- Closes the blind end of a gearbox and holds the output shaft's rear bearing. Its seat height sets the bearing preload through a shim.
- Datum: the gear housing's end face; depths run inward.
- Housing: bore Ø66, 14 deep, then a wider room. End face Ø107 inside its broken edge. Six M4 threads on Ø76, 8 deep. The shim is 0.5 thick.
- Bearing cup: Ø55 × 13, back at depth 7, inner edge there Ø44. It must come out for service.
- Shaft end: Ø30, at depth 6.
- Load at peak: about 4 kN radial, 2 kN outward.
- Oil to 90 °C and 0.3 bar inside, coolant spray outside.
- Quantity: 400 a year.

At 90 °C an aluminium seat would grow 0.042 mm more than the Ø55 cup and lose its 0.03 mm press. Steel C45 grows with the cup. The part is round, so it is turned from bar and needs no pattern.

The Ø65.95 spigot is 21.5 long and surrounds the whole cup with a 5.5 mm wall. Behind the cup, a Ø49 room 5 deep lets puller claws grip its back, 2.4 mm on each side. The room also clears the shaft end by 4 mm.

The O-ring groove lies over this narrower room, not over the cup seat, so 6.9 mm of wall remains under it. The end wall is 7.5 thick.

The Ø88 flange is 5 thick. Six countersunk M4 screws share the 2 kN, about 330 N each, and their heads do not stand out.

The part in CadQuery (millimetres):

```python
"""Blind cover. The gear housing's end face lies at z = -51 (BLIND_END), and depths run from it toward +z."""

import cadquery as cq

PLAY = 0.05  # off a spigot, f7
CUP = 0.03  # off a bore round a taper bearing's cup, N7
RELIEF, RELIEF_DEPTH = 2, 0.4  # undercut at a shoulder
GLAND = 2.8
GLAND_DEPTH = 1.6
CLEAR = {2.5: 2.9, 3: 3.4, 4: 4.5, 5: 5.5, 6: 6.6, 8: 9, 10: 11}
TAPER_32006_OUTSIDE = 55
SHIM = 0.5
BLIND_END = -51
COVER, COVER_THICK, COVER_SEAT = 88, 5, BLIND_END - SHIM
COVER_SPIGOT, COVER_SPIGOT_END, COVER_FLOOR = 66, -30, -44
COVER_SCREW = 4
COVER_SCREW_AT = 38
COVER_SCREWS = 6
COVER_SINK = 9.2
COVER_BACK = COVER_SEAT - COVER_THICK
COVER_OUTSIDE = [(COVER_SPIGOT - PLAY, COVER_SPIGOT_END, 1), (COVER_SPIGOT - PLAY, COVER_SEAT), (COVER, COVER_SEAT, 0.3), (COVER, COVER_BACK, 0.7)]
COVER_BORE = [(TAPER_32006_OUTSIDE - CUP, COVER_SPIGOT_END, 0.7), (TAPER_32006_OUTSIDE - CUP, COVER_FLOOR), (49, COVER_FLOOR), (49, COVER_FLOOR - 5)]  # a puller's claws go behind the cup
COVER_GLAND = (COVER_SPIGOT - 2 * GLAND_DEPTH, BLIND_END + 2, BLIND_END + 2 + GLAND)
COVER_RELIEF = (TAPER_32006_OUTSIDE + 2 * RELIEF_DEPTH, COVER_FLOOR, COVER_FLOOR + RELIEF)


def contour(rows):
    """The (radius, z) corners of a closed lathe contour, with its chamfers."""
    points, corners = [cq.Vector(row[0] / 2, row[1]) for row in rows], []
    for k, row in enumerate(rows):
        ways = [points[k - 1], points[(k + 1) % len(rows)]]
        corners += [points[k] + (way - points[k]).normalized() * row[2] for way in ways] if len(row) > 2 else [points[k]]
    return [(p.x, p.y) for p in corners]


def turned(*rows):
    """A lathe contour revolved about z."""
    return cq.Workplane("XZ").polyline(contour(rows)).close().revolve(360, (0, 0, 0), (0, 1, 0))


def groove(size, inside=False):
    d, z0, z1 = size
    far = d - 8 if inside else d + 8
    return turned((d, z0), (far, z0), (far, z1), (d, z1))


cover = (
    turned((0, COVER_BACK), *COVER_OUTSIDE[::-1], *COVER_BORE, (0, COVER_BORE[-1][1]))
    .cut(groove(COVER_GLAND))
    .cut(groove(COVER_RELIEF, inside=True))
    .faces("<Z")
    .workplane(origin=(0, 0, COVER_BACK))
    .polarArray(COVER_SCREW_AT, 0, 360, COVER_SCREWS)
    .cskHole(CLEAR[COVER_SCREW], COVER_SINK, 90, depth=COVER_THICK + 1)
)

result = cover
```
